A guard covers a lower corner of a pool robot, hides the axle's end screw and takes knocks from steps and ladder feet: about 20 kg, with the water inside, at 0.3 m/s. This hand fits front left and rear right. Positions are from the axle toward the machine's middle, height above the floor, and distance from the middle plane. The corner is open from 18 to 69.5 mm high, and its edge slopes from 43.5 mm at the foot to 35.5 mm at the top, where a 22.5 mm radius rounds the corner. Inside lies a seat at 212.5 mm. It has three slots, 9 by 2.65 mm, beside catches whose inner edges are at 203 mm. They stand at (-7, 57), (21, 57) and (27, 26), turned clockwise by 90°, -35° and 180° from slot above catch, with the middle at right. From each point the catch's face is 1.9 mm toward the slot, and the slot runs from 2.1 to 4.75 mm. The seat ends 23 mm above the floor, so the lowest slot is open below. The guard may reach 225 mm. Dealers must reach the axle screw. 40,000 are made a year.

The knock is about 0.9 J (½ × 20 × 0.3²), so the guard should give and spring back. TPU does, and it also lets the hooks bend.

A 2.5 mm shell closes the corner, with its face at 215.5 mm and its front bevelled back. A round bead of 3.5 mm radius runs across the top and down the face to about 220 mm. It is the first part of the guard to touch, and it stiffens the shell.

Three hooks, 6 mm wide and 1.5 mm thick, pass the slots and catch with 1.1 mm barbs. They point in three directions, so the guard cannot slide off one way. No screw is needed, and a dealer can pull the guard off to reach the axle.

Above each barb the face has a window of 9 by 4.5 mm. The mould reaches through it to form the barb, which saves three slides.

The part in build123d (millimetres):

```python
"""Corner guard B. Front left and rear right.

Drawn at the front left: the axle is at x = -150, with the machine's middle toward +x. The middle plane is y = 0, with this guard at -y, and z is the height above the floor.
GUARD, GUARD_PLAN and GUARD_HOOKS give x from the axle.
"""

import math
from functools import cache
from build123d import *

THIN = 2.5  # wall of the smaller mouldings
DRAFT = 1
FRONT_AXLE = -150
SIDE_Y = 215
SKIRT_Z = 18
GUARD = [(-39, SKIRT_Z), (43, SKIRT_Z), (35, 69), (-39, 69)]
GUARD_RADII = [34, 1, 22, 0]
GUARD_PLAN = [(-41, 207), (-16, 215.5), (60, 215.5)]  # x, y of the face
GUARD_INNER_Y, GUARD_BEAD_R = 196.5, 3.5
GUARD_HOOKS = [(-7, 57, 90), (21, 57, -35), (27, 26, 180)]  # x, z and the turn of each window
HOOK_WINDOW, HOOK_W, HOOK_T, HOOK_BARB, HOOK_CATCH_Y = (9, 4.5), 6, 1.5, 1.1, 203


def tan(degrees):
    return math.tan(math.radians(degrees))


def across(y):
    """The plane at y, with the product's x and z as its axes."""
    return Plane.XZ.offset(-y)


def outward(x, z, y=0):
    """A place whose z axis points along +y."""
    return Location((x, y, z), (-90, 0, 0))


def whole(half):
    """The outline, anticlockwise, of which half is the side at +y, from front to rear."""
    return [(x, -y) for x, y in half] + half[::-1]


def oblong(length, width, x=0, y=0):
    return whole([(-length / 2, width / 2), (length / 2, width / 2)]) if not (x or y) else [(a + x, b + y) for a, b in oblong(length, width)]


def grown(points, by):
    """An anticlockwise outline with each edge moved outward; by: one distance, or one for the edge before each corner."""
    corners, count = [Vector(p) for p in points], len(points)
    moves = by if isinstance(by, list) else [by] * count
    ways = [(corners[i] - corners[i - 1]).normalized() for i in range(count)]
    out = []
    for i in range(count):
        m, n = (Vector(w.Y, -w.X) for w in (ways[i], ways[(i + 1) % count]))
        s, t, c = moves[i], moves[(i + 1) % count], m.dot(n)
        out.append(corners[i] + (m * (s - c * t) + n * (t - c * s)) / (1 - c * c))
    return out


def rounded(points, radii=0, grow=0):
    """The face of an anticlockwise outline with rounded corners, grown outward."""
    corners, count = [Vector(p) for p in points], len(points)
    radii = list(radii) if isinstance(radii, (list, tuple)) else [radii] * count
    convex = [math.copysign(1, (corners[i] - corners[i - 1]).cross(corners[(i + 1) % count] - corners[i]).Z) for i in range(count)]
    radii = [max(r + grow * c, 0.3) if r else 0 for r, c in zip(radii, convex)]
    with BuildSketch() as outline:
        with BuildLine():
            if any(radii):
                FilletPolyline(*grown(points, grow), radius=radii, close=True)
            else:
                Polyline(*grown(points, grow), close=True)
        make_face()
    return outline.face()


class Prism(BasePartObject):
    """A drafted extrusion of an outline along x, y or z: true size at start, narrower toward end."""

    def __init__(self, points, radii, start, end, grow=0, draft=DRAFT, axis="z", mode=Mode.ADD):
        plane = {"x": Plane.YZ.offset, "y": across, "z": Plane.XY.offset}[axis]
        first = plane(start) * rounded(points, radii, grow)
        if draft:
            last = plane(end) * rounded(points, radii, grow - abs(end - start) * tan(draft))
            solid = Solid.make_loft([first.outer_wire(), last.outer_wire()], ruled=True)
        else:
            solid = Solid.extrude(first, plane(end).origin - plane(start).origin)
        super().__init__(solid, mode=mode)


class Block(BasePartObject):
    """A box between its limits in x, y and z."""

    def __init__(self, xs, ys, zs, mode=Mode.ADD):
        spans = xs, ys, zs
        super().__init__(Solid.make_box(*(abs(b - a) for a, b in spans), Plane(tuple(min(s) for s in spans))), mode=mode)


FAR = 600  # beyond every piece
ANY = (-FAR, FAR)


def left_hand(shape):
    return shape.mirror(Plane.XZ)


def guard_outline(grow, start, end, draft=0):
    """The front right guard, seen from the side."""
    return Prism([(FRONT_AXLE + x, z) for x, z in GUARD], GUARD_RADII, start, end, grow, draft, "y", Mode.PRIVATE)


def hook_place(x, z, turn):
    return outward(FRONT_AXLE + x, z) * Rot(0, 0, turn)


@cache
def guard_body(depth, reach=0):
    """The front right guard as a solid, depth under its face and its rim; reach lets it run on past its open edges."""
    (front, low), (rear, _), (_, top), _ = GUARD
    outline = [(FRONT_AXLE + x, z) for x, z in ((front, low), (rear + reach, low), (rear + reach, top + reach), (front, top + reach))]
    plan = [(FRONT_AXLE + x, y) for x, y in GUARD_PLAN]
    with BuildPart() as solid:
        Prism(outline, [GUARD_RADII[0], 0, 0, 0], GUARD_INNER_Y - 2 * reach, SIDE_Y + 5, -depth, 2, "y")
        Prism([(plan[0][0], 0), (plan[-1][0], 0), *plan[::-1]], [0, 0, 0, 30, 0], 0, FAR, -depth, 0, mode=Mode.INTERSECT)
    return solid.part


@cache
def make_corner_guard_a():
    """Front right and rear left."""
    (front, low), (rear, _), (bend, top), _ = GUARD
    face, z, (width, height) = GUARD_PLAN[-1][1], top - GUARD_BEAD_R - 0.2, HOOK_WINDOW
    with BuildPart() as bead:
        with BuildLine() as path:
            Spline([(FRONT_AXLE + x, y, h) for x, y, h in (
                (front + 0.5, GUARD_INNER_Y - 3, z), (front + 0.5, 203, z), (front + 5, 210.5, z), (-20, 215.3, z), (-5, face + 1, z), (12, face + 1, z),
                (26, face + 0.3, z - 4.5), (bend - 1, face - 0.5, z - 18), (rear - 6, face - 1.8, low + 14), (rear - 4.5, face - 2.8, low + 4))])
        with BuildSketch(Plane(path.line @ 0, z_dir=path.line % 0)):
            Circle(GUARD_BEAD_R)
        sweep()
        Block(ANY, (GUARD_INNER_Y, FAR), ANY, mode=Mode.INTERSECT)
    with BuildPart() as guard:
        add(guard_body(0, 5))
        add(guard_outline(0, GUARD_INNER_Y, FAR) + Block((-FAR, FRONT_AXLE), (GUARD_INNER_Y, FAR), (0, top), mode=Mode.PRIVATE), mode=Mode.INTERSECT)
        add(bead.part)
        add(guard_body(THIN, 6), mode=Mode.SUBTRACT)
        with Locations(*[hook_place(*hook) for hook in GUARD_HOOKS]):
            Prism(oblong(width, height), 1, face + 5, face - THIN - 1, mode=Mode.SUBTRACT)
            leg = -height / 2
            Prism([(leg - HOOK_T, HOOK_CATCH_Y - 3), (leg - 0.6, HOOK_CATCH_Y - 3), (leg + HOOK_BARB, HOOK_CATCH_Y - 0.5), (leg + HOOK_BARB, HOOK_CATCH_Y),
                   (leg, HOOK_CATCH_Y), (leg - 0.1, face - 1), (leg - HOOK_T - 0.2, face - 1)], 0, -HOOK_W / 2, HOOK_W / 2, draft=0, axis="x")
    return guard.part


with BuildPart() as guard:
    add(left_hand(make_corner_guard_a()))

result = guard.part
```
